Design the oil vessel that closes the underside of a vacuum pump. Users must read the oil's level and colour from outside, and drain it with the pump in place.

Measure down from the pump's flat underside. There are four M5 threads on a 91 mm circle, 10 mm deep, at 30°, 120°, 210° and 300°, anticlockwise seen from above. A bearing seat 62 mm in diameter hangs down to 14 mm, with screw heads below it to 19 mm, and a feed cup 32 mm in diameter down to 50 mm. The frame is at 70 mm. The pump's four legs, at 45°, 135°, 225° and 315°, leave a free circle of 160 mm.

Most oil stands at 25 mm and least at about 32 mm; the fill is some 80 mL. The seal is an O-ring of 72 mm bore and 3 mm cord. The drain plug is M8 x 1, 8 mm long, with a 13 mm head and its own O-ring.

Inside is vacuum, outside 1 bar; the oil may reach 70 °C. 300 a year.

It must be clear, oil-proof and firm at 70 °C. Polysulfone is all three. At 300 a year I turn it from bar and polish it, without a mould.

The cup is 62 mm deep, 8 mm clear of the frame. Its upper bore is 66 mm, round the 62 mm bearing seat. Below, it narrows to a 46 mm well, which saves oil and thickens the wall to 11 mm behind the drain's flat, enough for the M8 x 1 thread. The drain sits just above the floor.

The upper wall and the floor are 5 mm. One bar on the floor gives at most 1.24 x 0.1 x 23² / 5² = 2.6 MPa, small against the 70 MPa that polysulfone bears.

The 104 mm flange is 10 mm thick. Its groove is 2.25 mm deep, so the 3 mm cord is squeezed by 25% when the faces meet. Two fine grooves round the outside mark least and most oil. A 5 mm radius rounds the foot.

CAD program (build123d, mm):

```python
"""Oil sump. A clear cup: the oil's level and colour are read through it.

The solid stands on z = 0 with z upward, so the pump's underside is at z = 62. Z_SUMP and Z_DRAIN count from the frame, 8 mm below the cup's foot.
"""

from collections import namedtuple
from build123d import *

EDGE = 0.5
FINE_PITCH = 1
CLEAR = {3: 3.4, 4: 4.5, 5: 5.5, 6: 6.6, 8: 9}
Tap = namedtuple("Tap", "d depth")
Seal = namedtuple("Seal", "bore cord")
SUMP_SEAL = Seal(72, 3)
GLAND = {4: (5, 2.8), 3: (4, 2.25), 2: (2.7, 1.5), 1.5: (2, 1.15)}  # cord: width and depth of its groove
LEG_H = 70
SOCKET_ANGLE = 165
SUMP_D, SUMP_H, SUMP_ROUND = 76, 62, 5
SUMP_BORE, SUMP_STEP, SUMP_WELL, SUMP_FLOOR, SUMP_FLANGE, SUMP_FLANGE_T, SUMP_PCD, SUMP_TAP = 66, 18, 46, 5, 104, 10, 91, Tap(5, 10)
LEVELS = (30, 37)
LEVEL_MARK = 0.6
PLUG_TAP = Tap(8, 10)
PLUG_SPOT = 14
PLUG_ANGLE = 80
DRAIN_FACE = 34
Z_DRAIN = 17
Z_SUMP = LEG_H - SUMP_H
SUMP_AT = PolarLocations(SUMP_PCD / 2, 4, SOCKET_ANGLE + 45).locations
DOWN = (Align.CENTER, Align.CENTER, Align.MAX)


def side(angle, radius, z):
    """A face on the side of the pump, with its z pointing outward."""
    return Rot(0, 0, angle) * Pos(radius, 0, z) * Plane.YZ.location


DRAIN = side(PLUG_ANGLE, DRAIN_FACE, Z_DRAIN)
DRAIN_L = DRAIN_FACE - SUMP_WELL / 2 + 1


def half_section(*corners):
    """A sketch to revolve, from (diameter, height) corners."""
    with BuildSketch(Plane.XZ) as sketch:
        with BuildLine():
            Polyline([(d / 2, z) for d, z in corners], close=True)
        make_face()
    return sketch.sketch


def ring(bore, d, z, height, mode=Mode.ADD):
    revolve(half_section((bore, z), (d, z), (d, z + height), (bore, z + height)), Axis.Z, mode=mode)


def recess(bore, d, z, height):
    ring(bore, d, z, height, Mode.SUBTRACT)


def rims(piece, *circles):
    """The round edges at these (diameter, height)."""
    return [edge for edge in piece.edges().filter_by(GeomType.CIRCLE) for d, z in circles
            if abs(edge.radius - d / 2) < 0.005 and (edge.arc_center - Vector(0, 0, z)).length < 0.005]


def drilled(places, d, depth, face):
    with Locations([face * place for place in places]):
        Cylinder(d / 2, depth, align=DOWN, mode=Mode.SUBTRACT)


def gland(seal, face):
    """The groove of a face seal."""
    width, depth = GLAND[seal.cord]
    with BuildSketch(Plane(face)) as groove:
        Circle((seal.bore + seal.cord + width) / 2)
        Circle((seal.bore + seal.cord - width) / 2, mode=Mode.SUBTRACT)
    extrude(groove.sketch, -depth, mode=Mode.SUBTRACT)


def above(z):
    return Pos(0, 0, z)


def plug_port(face, sunk, length):
    drilled([above(sunk)], PLUG_SPOT, sunk, face)
    drilled([Pos()], *PLUG_TAP, face)
    drilled([Pos()], PLUG_TAP.d - FINE_PITCH, length, face)


with BuildPart() as sump:
    ring(0, SUMP_D, 0, SUMP_H)
    ring(0, SUMP_FLANGE, SUMP_H - SUMP_FLANGE_T, SUMP_FLANGE_T)
    recess(0, SUMP_BORE, SUMP_STEP, SUMP_H)
    recess(0, SUMP_WELL, SUMP_FLOOR, SUMP_H)
    fillet(rims(sump, (SUMP_D, 0)), SUMP_ROUND)
    fillet(rims(sump, (SUMP_D, SUMP_H - SUMP_FLANGE_T)), 2)
    chamfer(rims(sump, (SUMP_FLANGE, SUMP_H), (SUMP_BORE, SUMP_H)), EDGE)
    for z in LEVELS:
        recess(SUMP_D - LEVEL_MARK, SUMP_D, z, LEVEL_MARK)  # least and most oil
    gland(SUMP_SEAL, above(SUMP_H))
    drilled(SUMP_AT, CLEAR[SUMP_TAP.d], SUMP_FLANGE_T, above(SUMP_H))
    plug_port(above(-Z_SUMP) * DRAIN, SUMP_D / 2 - DRAIN_FACE + 1, DRAIN_L)

result = sump.part
```
